Inside a 78.4 mm round housing this frame, 50 a year, holds five servos whose wires each pull up with as much as 41 N while their liners press down on a shelf above. Measured from the housing's axis on its mounting face, the bottom plate's top is at z = 9 with M3 threads at (±26, 7.5), and the shelf's underside is at z = 95 with M2.5 screws at (±5, -13) and two windows, 14 mm along x and 11 mm along y, centred at (±21, 0). The servos (case 23.6 × 11.6 mm, centred 5.8 mm from the shaft, lug holes 28 mm apart, lead at one end) have shafts at x = -24, 0 and 24, z = 65, facing +y with cases upright below them, and at x = ±24, z = 36, facing -y with cases level toward the middle; a circuit board needs four M2.5 threads on the -y side at x = ±10, z = 65.5 and 78.5.

The wires pull up and the liners push down, so the frame is mostly squeezed on end. One upright sheet does that, laser-cut from 5052-H32, which bends well, then drilled and tapped in a jig.

The sheet is 2.66 mm thick. An M2 × 4 screw through a 2 mm servo lug then has 2 mm of thread. The web is 70 mm wide, which leaves about 4 mm at each edge for the lower servos' leads to pass round.

The foot reaches back to y = 11.5 for the floor screws. A tab 20 mm wide reaches forward to y = -18 for the shelf's, and the rest of the web's top edge supports the shelf directly, except under the shelf's two windows. That leaves 8 mm of bearing edge on each side. Slots 3 mm wide and 7 mm deep free the tab's bend.

Each servo window is 24.6 × 12 mm. The extra millimetre in length lets the servo go in tilted, lead end first. Between the upper and lower windows 4.9 mm of sheet remains, and two of the 2 mm lug holes have to sit in it.

The part in CadQuery (millimetres):

```python
"""Drive frame."""

import cadquery as cq

M3_CLEAR = 3.4
BASE_H = 150
SPIGOT_H = 7
FOOT_H = 9
TOP_H = 5
SHEET, BEND_R, WEB_W, FOOT_L, TAB_L, TAB_W, RELIEF = 2.66, 2.66, 70, 11.5, 18, 20, (3, 7)
FOOT_SCREWS, TAB_SCREWS = [(-26, 7.5), (26, 7.5)], [(-5, -13), (5, -13)]
SHELF_T = 3.04
PILLAR = 40
WEB_TOP = BASE_H - TOP_H - SPIGOT_H - PILLAR - SHELF_T
SERVO_OFFSET = 5.8
SERVO_HOLES = 28
SERVO_WINDOW = (24.6, 12)               # a servo is hooked in at a tilt, lead end first, so that its lead clears the web
SERVO_PITCH, UPPER_ROW, LOWER_ROW = 24, 65, 36
BOARD_Z = 72
BOARD_HOLES = (20, 13)

# Servo windows and lug screws as (x, z) on the web: the upper row stands upright, the lower row lies outwards
UPPER_WINDOWS = [(k * SERVO_PITCH, UPPER_ROW - SERVO_OFFSET) for k in (-1, 0, 1)]
LOWER_WINDOWS = [(k * (SERVO_PITCH - SERVO_OFFSET), LOWER_ROW) for k in (-1, 1)]
LUG_SCREWS = [(x, z + side * SERVO_HOLES / 2) for x, z in UPPER_WINDOWS for side in (-1, 1)]
LUG_SCREWS += [(x + side * SERVO_HOLES / 2, z) for x, z in LOWER_WINDOWS for side in (-1, 1)]
BOARD_SCREWS = [(i * BOARD_HOLES[0] / 2, BOARD_Z + j * BOARD_HOLES[1] / 2) for i in (-1, 1) for j in (-1, 1)]

# A web with a foot bent back and a tab bent forward
half, outside = SHEET / 2, BEND_R + SHEET

web = (
    cq.Workplane("YZ")
    .moveTo(-half, WEB_TOP)
    .lineTo(-half, FOOT_H + outside)
    .tangentArcPoint((outside, -outside))
    .lineTo(FOOT_L, FOOT_H)
    .lineTo(FOOT_L, FOOT_H + SHEET)
    .lineTo(half + BEND_R, FOOT_H + SHEET)
    .tangentArcPoint((-BEND_R, BEND_R))
    .lineTo(half, WEB_TOP)
    .close()
    .extrude(WEB_W / 2, both=True)
)

relief = cq.Workplane("XY", origin=(0, 0, WEB_TOP - RELIEF[1])).box(
    TAB_W + 2 * RELIEF[0], 2 * SHEET, RELIEF[1], centered=(True, True, False)
)

tab = (
    cq.Workplane("YZ")
    .moveTo(half, WEB_TOP - RELIEF[1])
    .lineTo(half, WEB_TOP - outside)
    .tangentArcPoint((-outside, outside))
    .lineTo(-TAB_L, WEB_TOP)
    .lineTo(-TAB_L, WEB_TOP - SHEET)
    .lineTo(-half - BEND_R, WEB_TOP - SHEET)
    .tangentArcPoint((BEND_R, -BEND_R))
    .lineTo(-half, WEB_TOP - RELIEF[1])
    .close()
    .extrude(TAB_W / 2, both=True)
)

frame = web.cut(relief).union(tab)

# Servo windows, lug screws and board screws through the web
frame = (
    frame.copyWorkplane(cq.Workplane("XZ", origin=(0, -half, 0)))
    .pushPoints(UPPER_WINDOWS)
    .rect(SERVO_WINDOW[1], SERVO_WINDOW[0])
    .cutBlind(-SHEET)
    .pushPoints(LOWER_WINDOWS)
    .rect(*SERVO_WINDOW)
    .cutBlind(-SHEET)
    .pushPoints(LUG_SCREWS)
    .hole(2, SHEET)
    .pushPoints(BOARD_SCREWS)
    .hole(2.5, SHEET)
)

# Screws through the foot and the tab
frame = (
    frame.copyWorkplane(cq.Workplane("XY", origin=(0, 0, FOOT_H + SHEET)))
    .pushPoints(FOOT_SCREWS)
    .hole(M3_CLEAR, SHEET)
    .copyWorkplane(cq.Workplane("XY", origin=(0, 0, WEB_TOP)))
    .pushPoints(TAB_SCREWS)
    .hole(2.5, SHEET)
)

result = frame
```
